- Backbone of a spring-driven switch mechanism, assembled on the bench and then bolted into a sheet-steel box. 1,500 a year, indoors.
- Datum: handle shaft's axis, y across the box, z up from its floor; depth counts from the face toward the mechanism.
- The floor lies at z -93.5. Three M6 bolts come up through it at y -85, -30 and 25, depth 24; their heads are outside.
- Supports at y/z:
  - shaft journal, 11.9 mm: 0/0 (the shaft's handle end turns in the box's end wall, 40 mm in front of the face)
  - crossbar hub, 30 mm, turning: 83/9 (the crossbar's far end turns in the box's other end wall, 422 mm behind the face)
  - stop post, 16 mm, fixed: -17/-27.1
  - spring anchor post, 9 mm, fixed: -145/0
- A sliding bar, 4 mm wide in y and 18 mm high, passes through at 34.5/-50 and needs guiding.
- Load: the spring pushes shaft and anchor post apart with up to 1,110 N, 14 mm in front of the face.
- Room: from z -30 up, a moulding starts at depth 8.

The mechanism's timing depends on the distances between shaft, hub and posts. I put them all in one plate, cut in one laser set-up, so the thin box can't shift them there. The shaft's handle end and the crossbar's far end, which turn in the box's end walls, still depend on the box.

The plate is 6 mm S355. The spring acts 17 mm from its mid-plane and bends it across its thickness. Beside the anchor post the arm is about 30 mm wide: 1,110 x 17 / 178 + 1,110 / 178 = 112 MPa.

The lower edge is bent into a foot, 150 mm long and 40 mm deep overall, with an inside radius of 10 mm. It turns away from the mechanism and passes below the moulding. The foot is tapped M6, so the bolts go in from outside and no nuts are needed.

The shaft's hole is 12.2 mm and the hub's 30.3 mm, for running clearance. The posts' holes are 0.2 mm over size; the posts are welded in and plated with the frame. A slot of 4.6 x 18.6 mm guides the sliding bar with 0.3 mm on each side. There is also a window below the shaft.

CAD program (FreeCAD, mm):

```python
"""Frame. x is the depth. y runs from the middle of the box and z from the underside of its floor: the shaft's axis is at y 45, z 95."""

import FreeCAD as App
import Part
from FreeCAD import Vector
from math import cos, radians, sin


def polar(radius, angle, centre=(0, 0)):
    return centre[0] + radius * cos(radians(angle)), centre[1] + radius * sin(radians(angle))


SHEET = 1.5
PLATE = 4
HEAVY = 6
PLAY = 0.3
DUCT_Y = -20
SHAFT = (45, 95)
JOURNAL = 12
FRAME_X = 37
STOP = 16
STOP_R = 32
STOP_ANGLE = 238
ANCHOR, ANCHOR_AT = 9, (SHAFT[0] - 145, SHAFT[1])
CROSSBAR = (128, 104)
HUB = 30
FRAME_BOLTS = [(FRAME_X + 24, y) for y in (-40, 15, 70)]
CARRIAGE_Y = DUCT_Y + 11.5
EAR_Y = 88
LOCK_BAR_Y = CARRIAGE_Y + EAR_Y
LOCK_NOSE = (36, 54)


def patch(y0, y1, z0, z1):
    """Block along x, from x = -1 to 41."""
    return Part.makeBox(42, y1 - y0, z1 - z0, Vector(-1, y0, z0))


def outline(points, radius):
    """Prism along x with rounded corners, from x = -1 to 41."""
    wire = Part.makePolygon([Vector(-1, y, z) for y, z in points + points[:1]])
    prism = Part.Face(wire).extrude(Vector(42, 0, 0))
    return prism.makeFillet(radius, [e for e in prism.Edges if e.BoundBox.XLength > 41])


def hole(diameter, centre):
    """Cylinder along x, from x = -1 to 41."""
    return Part.makeCylinder(diameter / 2, 42, Vector(-1, *centre), Vector(1, 0, 0))


def round_bend(shape, radius, x, z):
    """Round the edge along y whose middle is at (x, 0, z)."""
    middle = Vector(x, 0, z)
    return shape.makeFillet(radius, [e for e in shape.Edges if (e.CenterOfMass - middle).Length < 0.01])


# Bent sheet, with an inside radius of 10
top = SHEET + HEAVY
section = [(0, 130), (0, SHEET), (40, SHEET), (40, top), (HEAVY, top), (HEAVY, 130), (0, 130)]
frame = Part.Face(Part.makePolygon([Vector(x, -160, z) for x, z in section])).extrude(Vector(0, 320, 0))
frame = round_bend(frame, 10, HEAVY, top)
frame = round_bend(frame, 10 + HEAVY, 0, SHEET)

frame = frame.common(outline([(-55, -10), (95, -10), (95, 40), (150, 84), (150, 126), (110, 126), (-114, 109), (-114, 81), (-82, 81), (-55, 40)], 6))
cuts = [
    outline([(-30, 31), (52, 31), (52, 47), (4, 47), (4, 82), (-56, 82), (-30, 43)], 6),
    hole(JOURNAL + 0.2, SHAFT),
    hole(HUB + PLAY, CROSSBAR),
    hole(STOP + 0.2, polar(STOP_R, STOP_ANGLE, SHAFT)),
    hole(ANCHOR + 0.2, ANCHOR_AT),
    patch(LOCK_BAR_Y - PLATE / 2 - PLAY, LOCK_BAR_Y + PLATE / 2 + PLAY, LOCK_NOSE[0] - PLAY, LOCK_NOSE[1] + PLAY),
]
for x, y in FRAME_BOLTS:
    cuts.append(Part.makeCylinder(6 / 2, top + 1, Vector(x - FRAME_X, y, 0)))
for tool in cuts:
    frame = frame.cut(tool)

result = frame
Part.show(result)
```
